This is the upper front cross member of a wheeled cabinet's welded frame, and it also holds the top of a display bracket. It runs between two side panels 636 mm apart, under a deck sheet and behind a 2 mm front sheet; 40 mm square uprights meet it from below at both ends, and side rails of the same size meet its rear face. The bracket lies on the front sheet and has two captive M5 nuts, 55 mm either side of the middle and 20 mm below the deck sheet's underside. Their screws can only be driven from inside the cabinet. Display and bracket weigh 6 kg, about 130 mm ahead of the sheet, and a second row of screws sits 186 mm lower. We need 30 a year.

The bracket's pull is small: 6 × 9.81 × 130 / 186 = 41 N on the upper pair of screws. The section therefore follows the frame, a 40 × 40 × 2 mm S235 box tube sawn to 636 mm, which meets the uprights and side rails face to face for welding.

What needs thought is the screws. One that clamped right through the tube would squeeze its walls together. So each place has a Ø10 hole in the rear wall, which passes the 8.5 mm head of an M5 cap screw and its key, and a Ø5.5 hole in the front wall. The head seats inside the tube on the front wall and clamps only that wall, the sheet and the bracket, with a short screw. Both pairs of holes lie on the tube's centreline, 110 mm apart.

CAD program (FreeCAD, mm):

```python
"""Front rail. The origin is in the tube's middle, 20 below the deck sheet's underside; z runs along the rail, x points to the front sheet and y up."""

import FreeCAD as App
import Part
from FreeCAD import Vector

WIDTH = 640
SKIN = 2
HALF_W = WIDTH / 2
IN_W = HALF_W - SKIN
TUBE, TUBE_WALL, TUBE_R = 40, 2, 4  # frame
CROSS_L = 2 * IN_W
SHEET_HOLE = {3: 3.4, 4: 4.5, 5: 5.5, 6: 6.6, 8: 9, 2: 2.4, 2.5: 2.9}  # ISO 273 clearance holes
KEY_HOLE = 10
STAY_W = 160


def across(size):
    return -size / 2, size / 2


def holes(places, d, depth, above=0.0):
    """Holes that run along x from each place."""
    return [Part.makeCylinder(d / 2, depth + above, p - Vector(above, 0, 0), Vector(1, 0, 0)) for p in places]


def rounded_bar(size, r, length):
    """Square bar along z with rounded corners, about its middle."""
    bar = Part.makeBox(size, size, length, Vector(-size / 2, -size / 2, -length / 2))
    return bar.makeFillet(r, [e for e in bar.Edges if e.BoundBox.ZLength > length / 2])


def frame_tube(length):
    """Box section along z, about its middle."""
    outer = rounded_bar(TUBE, TUBE_R, length)
    inner = rounded_bar(TUBE - 2 * TUBE_WALL, TUBE_R - TUBE_WALL, length)
    return outer.cut(inner)


def stay_screws():
    return [Vector(-TUBE / 2, 0, z) for z in across(STAY_W - 50)]


KEYED = ((KEY_HOLE, TUBE_WALL), (SHEET_HOLE[5], TUBE))
FRONT_RAIL_HOLES = [(stay_screws(), *size) for size in KEYED]

result = frame_tube(CROSS_L)
for places, d, depth in FRONT_RAIL_HOLES:
    result = result.cut(holes(places, d, depth + 0.5, 1))

Part.show(result)
```
